In a welding turntable a copper stem, 15.9 mm thick and carrying 350 A, passes through an iron housing and must slide along its axis without touching the iron. Taking the housing's inner face as datum, the hole is 30 mm across and 23 mm deep; in front of the face, the stem's head has its back 38 mm away, and between the two sits a spring of 24 mm outside diameter that should be 30 mm long in place. A 5 mm steel pin in the head, parallel to the stem and 18 mm off its axis, ends 2 mm short of the face and must be kept from swinging round; the stem gets warm, grease is about, and 80 of these insulators are needed a year.

One piece can insulate, guide the stem, seat the spring and hold the pin. Acetal would turn easily but creeps when warm under a spring. Phenolic laminate stays firm, resists grease and insulates well at welding voltage, so I turn it from rod.

The body is 29.95 mm across and fills the hole's full 23 mm, with a 16 mm bore. That leaves 7 mm of insulation between copper and iron, and a guide long enough to keep the stem straight. A round body with 0.05 mm of play could still turn in its hole and let the pin swing round with it, so I glue it into the degreased housing.

In front is a flange 8 mm thick, because 38 less the spring's 30 leaves just that. The pin enters it by 6 mm through a 5.3 mm hole and still ends short of the iron. At 50 mm across, the flange keeps over 4 mm of material outside that hole. The bore's front edge is chamfered, so the stem enters without chipping the laminate.

The part in build123d (millimetres):

```python
"""Contact sleeve."""

import math
from build123d import *

MOUNT_Z = 119
HUB_Z = 96  # the housing's inner face, on which the flange lies; the hole runs from here to MOUNT_Z
STEM_D = 16
SLEEVE_D, SLEEVE_FLANGE, SLEEVE_T = 30, 50, 8
SHOE_PIN_R = 18
SHOE_PIN_D = 5


def bends(points, closed=True):
    """For each corner (point, radius): where its arc starts, passes and ends."""
    out = []
    for k, (p, r) in enumerate(points):
        if not r or not closed and k in (0, len(points) - 1):
            out.append((p, None, p))
            continue
        a, b = (points[k - 1][0] - p).normalized(), (points[(k + 1) % len(points)][0] - p).normalized()
        half = math.acos(max(-1, min(1, a.dot(b)))) / 2
        out.append((p + a * (r / math.tan(half)), p + (a + b).normalized() * (r / math.sin(half) - r), p + b * (r / math.tan(half))))
    return out


def outline(points):
    """A face inside corners (x, y) or (x, y, radius)."""
    corners, edges = bends([(Vector(p[0], p[1]), p[2] if len(p) > 2 else 0) for p in points]), []
    for (a, mid, b), (c, _, _) in zip(corners, corners[1:] + corners[:1]):
        if mid is not None:
            edges.append(Edge.make_three_point_arc(a, mid, b))
        if (c - b).length > 1e-6:
            edges.append(Edge.make_line(b, c))
    face = Face(Wire(edges))
    return face if face.normal_at().Z > 0 else -face


def spin(points, mode=Mode.ADD, at=Location()):
    """Revolves corners (radius, z[, edge radius]) about z."""
    add(at * Solid.revolve(Plane.XZ * outline(points), 360, Axis.Z), mode=mode)


def down(points, z):
    return [Pos(x, y, z) * Rot(180, 0, 0) for x, y in points]


def cut(places, points):
    tool = Solid.revolve(Plane.XZ * outline(points), 360, Axis.Z)
    add([p * tool for p in places], mode=Mode.SUBTRACT)


def holes(places, d, depth):
    cut(places, [(0, 0), (d / 2, 0), (d / 2, -depth), (0, -depth)])


SHOE_PIN = [(SHOE_PIN_R, 0)]
SLEEVE_L = MOUNT_Z - HUB_Z
SLEEVE = [(STEM_D / 2 + 0.5, -SLEEVE_T), (SLEEVE_FLANGE / 2, -SLEEVE_T), (SLEEVE_FLANGE / 2, 0), ((SLEEVE_D - 0.05) / 2, 0), ((SLEEVE_D - 0.05) / 2, SLEEVE_L - 1), ((SLEEVE_D - 0.05) / 2 - 1, SLEEVE_L),
          (STEM_D / 2, SLEEVE_L), (STEM_D / 2, 0.5 - SLEEVE_T)]

with BuildPart() as part:
    spin(SLEEVE)
    holes(down(SHOE_PIN, -SLEEVE_T), SHOE_PIN_D + 0.3, SLEEVE_T)

result = part.part
```
